The sloping body shell of a fire robot is open at its front: 418 mm wide at the top, 496 mm from 115 mm down, 150 mm high, with 7 mm outside corner radii and a 3 mm wall. The panel that closes it carries, from the middle of its top edge, two 72 mm lamps with a flat 35 mm to the robot's left of their axes, 132 mm to each side and 70 mm down, each under a ring with four M5 screws on a 98 mm circle; a 40 mm camera 48 mm down with four M4 screws on a 54 mm circle; and an M22 sensor 108 mm down. Five M5 threads in the hull lie 141 mm down at 92 mm pitch, lamps must come out from the front, and 60 panels a year face heat, spray and knocks.

A flat panel with many openings suits laser cutting, and 3 mm S235 matches the shell's wall, so the two weld together evenly and can be powder-coated as one. Steel also stands the fire side better than a moulded front.

The outline follows the shell, including its 7 mm corners. The lamp openings are 72.6 mm circles with a flat, so a lamp cannot turn while its ring is fitted. Only 3.75 turns of an M5 thread would fit in the sheet. The ring screws therefore get 6.4 mm holes for clinch nuts, which stay in place when a lamp is taken out from the front.

The camera has a 40.5 mm opening with 4.5 mm screw holes, and the sensor a 22.4 mm hole. Along the bottom, five 5.5 mm clearance holes meet the hull's threads, with 6 mm of sheet left below them.

CAD program (CadQuery, mm):

```python
"""Nose plate."""

import math
import cadquery as cq

CLEAR = {3: 3.4, 4: 4.5, 5: 5.5, 6: 6.6, 8: 9, 10: 11, 12: 13.5, 16: 18}  # ISO 273 medium, except M16, whose medium hole is 17.5; not used here
HULL_HALF = 245
PANEL_D = 22
SHELL_T = 3
SHELL_R = 4
TOP_HALF = 209
SHOULDER = 115
NOSE_H = 150
SKIRT_HALF = HULL_HALF + SHELL_T
CLINCH_D = 6.4
LAMP_X = 132
LAMP_W = -70
BEZEL_PCD = 98
LAMP_D = 72
LAMP_FLAT = 35
NOSE_CAMERA_W, NOSE_CAMERA_D, NOSE_CAMERA_PCD, RANGER_W, NOSE_SCREW_W, NOSE_SCREW_PITCH = -48, 40, 54, -108, -141, 92


def circle_of(d, angles, x=0, y=0):
    return [(x + d / 2 * math.cos(math.radians(a)), y + d / 2 * math.sin(math.radians(a))) for a in angles]


def evenly(count, first=0):
    return [first + 360 * k / count for k in range(count)]


def both(size):
    return size, -size


LAMPS = [(x, LAMP_W) for x in both(LAMP_X)]
BEZEL_SCREWS = [p for x, y in LAMPS for p in circle_of(BEZEL_PCD, evenly(4, 45), x, y)]
NOSE_SCREWS = [(k * NOSE_SCREW_PITCH, NOSE_SCREW_W) for k in range(-2, 3)]

corner = SHELL_R + SHELL_T
nose = (
    cq.Workplane("XY")
    .polyline([
        (-SKIRT_HALF, -NOSE_H), (SKIRT_HALF, -NOSE_H), (SKIRT_HALF, -SHOULDER),
        (TOP_HALF, 0), (-TOP_HALF, 0), (-SKIRT_HALF, -SHOULDER),
    ])
    .close()
    .extrude(-SHELL_T)
    .edges("|Z").edges("not <Y").fillet(corner)
    .edges("|Z").edges("<Y").fillet(2)
)

lamp_r, lamp_flat = LAMP_D / 2 + 0.3, LAMP_FLAT + 0.2
lamp_rise = math.sqrt(lamp_r**2 - lamp_flat**2)
lamp = (
    cq.Workplane("XY")
    .moveTo(lamp_flat, lamp_rise)
    .threePointArc((-lamp_r, 0), (lamp_flat, -lamp_rise))
    .close()
    .extrude(-SHELL_T)
)
for x, y in LAMPS:
    nose = nose.cut(lamp.translate((x, y, 0)))

nose = (
    nose
    .pushPoints(BEZEL_SCREWS).hole(CLINCH_D)
    .pushPoints([(0, NOSE_CAMERA_W)]).hole(NOSE_CAMERA_D + 0.5)
    .pushPoints(circle_of(NOSE_CAMERA_PCD, evenly(4), 0, NOSE_CAMERA_W)).hole(CLEAR[4])
    .pushPoints([(0, RANGER_W)]).hole(PANEL_D + 0.4)
    .pushPoints(NOSE_SCREWS).hole(CLEAR[5])
)

result = nose
```
